Users lift a hot sample pan out of a drying chamber by a wire handle; this is the piece that the fingers hold. Datum: the middle of a notch's floor in the chamber's front face, y inward.
- The handle ends in two parallel steel wires, 1.6 mm thick, at x ±5 and 2.2 above the notch's floor. They begin at the front face and run straight inward for 13 mm. The last 4 mm of each is pressed flat, 3.1 wide and 0.64 thick.
- The notch is 26 wide at its floor. The shut hood comes down to 9 mm above it.
- Load: 1.4 N, 88 mm from the fingers; the piece must neither turn nor pull off.
- The wires come from a chamber at up to 199 °C.
- It must be held safely between thumb and finger, also with damp gloves, and stand washing.
- 3,000 a year.

Hot wires inside the plastic rule out ABS. PPS with 40% glass stays stiff well above 199 °C and stands washing. It is moulded straight over the wires, so there is no glue or screw to loosen, and the flattened ends lock it against turning and pulling.

A neck 20 mm wide and 4.4 thick lies in the notch, 3 mm clear at each side and well below the hood. The wires run through its middle with 1.4 mm of plastic above and below, and are held for 10 mm.

Outside the chamber the neck widens to an oval plate, 39 mm across, for thumb and finger. It stands about 24 mm out from the front face and lies 4 mm lower than the neck. Fifteen pimples, 0.7 mm high, keep a damp glove from slipping.

CAD program (CadQuery, mm):

```python
"""Grip. The origin is the whole product's: the middle of the notch's floor in the chamber's front face lies at (0, 94.2, 105.5); y runs inward, z up."""

import cadquery as cq

NOTCHES = [(48, 113), (13, 105.5)]  # half width and floor of two notches in the chamber's front; the handle lies in the second
CRADLE_D, GRIP_WIRE_Z = 1.6, 107.7
GRIP, GRIP_Y, GRIP_NECK, GRIP_END = (39, 28), 84.5, 20, 104
FLAT_END = 4  # the ends are pressed flat and so lock in the grip


def flattened(wide, thick):
    return cq.Sketch().rect(wide * CRADLE_D, thick * CRADLE_D).vertices().fillet(0.4 * thick * CRADLE_D)


def cradle_end(x):
    tip, run_out = cq.Plane((x, GRIP_END - 10, GRIP_WIRE_Z), (1, 0, 0), (0, 1, 0)), FLAT_END + 1.2 * CRADLE_D
    flat = (
        cq.Workplane(tip)
        .placeSketch(
            flattened(1.96, 0.4),
            flattened(1.96, 0.4).moved(cq.Location((0, 0, FLAT_END))),
            flattened(1.05, 1.05).moved(cq.Location((0, 0, run_out))),
        )
        .loft(ruled=True)
    )
    wire = cq.Workplane(tip).workplane(offset=run_out).circle(CRADLE_D / 2).extrude(6)
    return flat.union(wire)


GRIP_Z, GRIP_T, GRIP_DROP = NOTCHES[1][1], 4.4, 4
GRIP_LINE = [(-40, GRIP_Z - GRIP_DROP), (89.5, GRIP_Z - GRIP_DROP), (93.5, GRIP_Z), (380, GRIP_Z)]

outline = (
    cq.Workplane("XY")
    .center(0, GRIP_Y)
    .ellipse(GRIP[0] / 2, GRIP[1] / 2)
    .extrude(120)
    .union(
        cq.Workplane("XY")
        .center(0, (GRIP_Y + GRIP_END) / 2)
        .rect(GRIP_NECK, GRIP_END - GRIP_Y)
        .extrude(120)
    )
)

# stepped side profile
side = (
    cq.Workplane("YZ")
    .polyline(GRIP_LINE + [(y - 1, z + GRIP_T) for y, z in GRIP_LINE[::-1]])
    .close()
    .extrude(160, both=True)
)

# clearance on both sides of the neck
shoulders = (
    cq.Workplane("XY", origin=(0, 0, 90))
    .pushPoints([(-GRIP_NECK / 2 - 10, 96.75), (GRIP_NECK / 2 + 10, 96.75)])
    .rect(20, 6.5)
    .extrude(30)
)

studs = (
    cq.Workplane("XY", origin=(0, 0, GRIP_Z - GRIP_DROP + GRIP_T - 0.3))
    .pushPoints([(2.9 * (i - (4 - row) / 2), GRIP_Y + 2 - 2.4 * row) for row in range(5) for i in range(5 - row)])
    .sphere(1)
)

result = (
    outline.intersect(side)
    .cut(shoulders)
    .union(studs)
    .cut(cradle_end(5))
    .cut(cradle_end(-5))
)
```
